- Joins a robot forearm to the arm above it. 20 a year.
- Datum: the flange's axis, x along the forearm.
- Above: ISO 9409-1-50-4-M6 flange, with four M6 threads on a 50 mm circle at 45°, a 31.5 mm pilot bore and a 6 mm dowel hole at (25, 0). The wrist housing is 104 mm across.
- Below: two flat rails, 8 mm wide, at y = ±14.8. They have M4 threads at x = ±54. One rail, at y = −14.8, carries 3 mm dowels at x = −45 and 38, standing 4 mm proud.
- The forearm's lid lies 0.3 mm under the rail tops, so nothing may hang lower.
- The forearm comes off often, with a hex key, while this part stays on the arm. It must return to its taught place.
- Load: 4.1 kg hanging, with a 6.4 N m moment along x.
- At most 15 mm between rails and flange face.

The M6 screws sit over the rails, so they can only be reached before the forearm is hung. The adapter therefore goes on the arm first, with low-head screws sunk 4.4 mm into its underside. That needs a 9 mm centre, 63 mm across.

The M4 screws must be reached past a 104 mm wrist. They stand 56 mm from the axis, on wings 120 by 41 mm. The wings are 5 mm thick. Moment and weight together put 59 + 20 = 79 N on one pair. Beside the window and the dowel hole, 16 mm from the screws, 22 mm of width is left in all: 79 × 16 = 1,260 N mm, or about 14 MPa.

A tight dowel in each of two holes could jam. The dowel at x = 38 gets a 3.03 mm hole and sets the place. The one at x = −45 gets a 3.6 by 3.03 mm slot and sets only the angle.

It is milled from 6061 in two set-ups, with the pilot, 31.48 mm, and the dowel holes in the first. A 24 mm bore and two 20 mm windows save weight.

The model, in CadQuery:

```python
"""Arm adapter. It goes on the arm first; the forearm is then hung under it on two dowels."""

import math
import cadquery as cq

PLATE_INSIDE = 18.8
DOWEL_SLIDE = 3.03
ADAPTER_D = 63
ADAPTER = 9
ADAPTER_WINGS = (120, 41)
WING = 5
ARM_PILOT = 31.48
ARM_PILOT_HEIGHT = 4
ARM_CIRCLE = 50
DOWEL_HOLE = 5.98
RAIL_WIDTH = 8
ADAPTER_SCREWS, RAIL_DOWELS = 108, (-45, 38)  # the screws stand outside a wrist of 104; the dowels, both on one rail, let the forearm on one way only
DOWEL_SLOT = 3.6  # the dowel at x = -45 stands in a slot of this length, so that both always go in
M4_CLEAR = 4.4
M6_BORES = (6.6, 11)  # for the shank and the head


def polar(radius, angle, about=(0, 0)):
    return about[0] + radius * math.cos(math.radians(angle)), about[1] + radius * math.sin(math.radians(angle))


RAIL_Y = PLATE_INSIDE - RAIL_WIDTH / 2
ADAPTER_HOLES = [(sx * ADAPTER_SCREWS / 2, sy * RAIL_Y) for sx in (-1, 1) for sy in (-1, 1)]
ADAPTER_DOWELS = [(x, -RAIL_Y) for x in RAIL_DOWELS]
ARM_HOLES = [polar(ARM_CIRCLE / 2, 45 + 90 * k) for k in range(4)]
ARM_SEAT, ADAPTER_BORE, PILOT_LEAD = 4.4, 24, 0.5  # the bore only saves weight
ADAPTER_CORNER, ADAPTER_BLEND = 6, 8
WING_WINDOW, WING_WINDOWS = 20, [(side * 44, 2) for side in (-1, 1)]

part = (
    cq.Workplane("XY")
    .rect(*ADAPTER_WINGS)
    .extrude(WING)
    .edges("|Z")
    .fillet(ADAPTER_CORNER)
    .union(cq.Workplane("XY").circle(ADAPTER_D / 2).extrude(WING))
    .edges("|Z")
    .filter(lambda e: abs(math.hypot(e.Center().x, e.Center().y) - ADAPTER_D / 2) < 0.01)
    .fillet(ADAPTER_BLEND)
    .union(cq.Workplane("XY").circle(ADAPTER_D / 2).extrude(ADAPTER))
    .union(cq.Workplane("XY").circle(ARM_PILOT / 2).extrude(ADAPTER + ARM_PILOT_HEIGHT))
    .faces(">Z")
    .edges()
    .chamfer(PILOT_LEAD)
)

part = (
    part.faces(">Z")
    .workplane(origin=(0, 0, 0))
    .hole(ADAPTER_BORE)
    .pushPoints(WING_WINDOWS)
    .hole(WING_WINDOW)
    .pushPoints(ADAPTER_HOLES)
    .hole(M4_CLEAR)
    .pushPoints(ADAPTER_DOWELS[1:])
    .hole(DOWEL_SLIDE)
    .pushPoints([(ARM_CIRCLE / 2, 0)])
    .hole(DOWEL_HOLE)
    .pushPoints(ADAPTER_DOWELS[:1])
    .slot2D(DOWEL_SLOT, DOWEL_SLIDE)
    .cutThruAll()
)

result = (
    part.faces("<Z")
    .workplane(origin=(0, 0, 0))
    .pushPoints(ARM_HOLES)
    .cboreHole(*M6_BORES, ARM_SEAT)
)
```
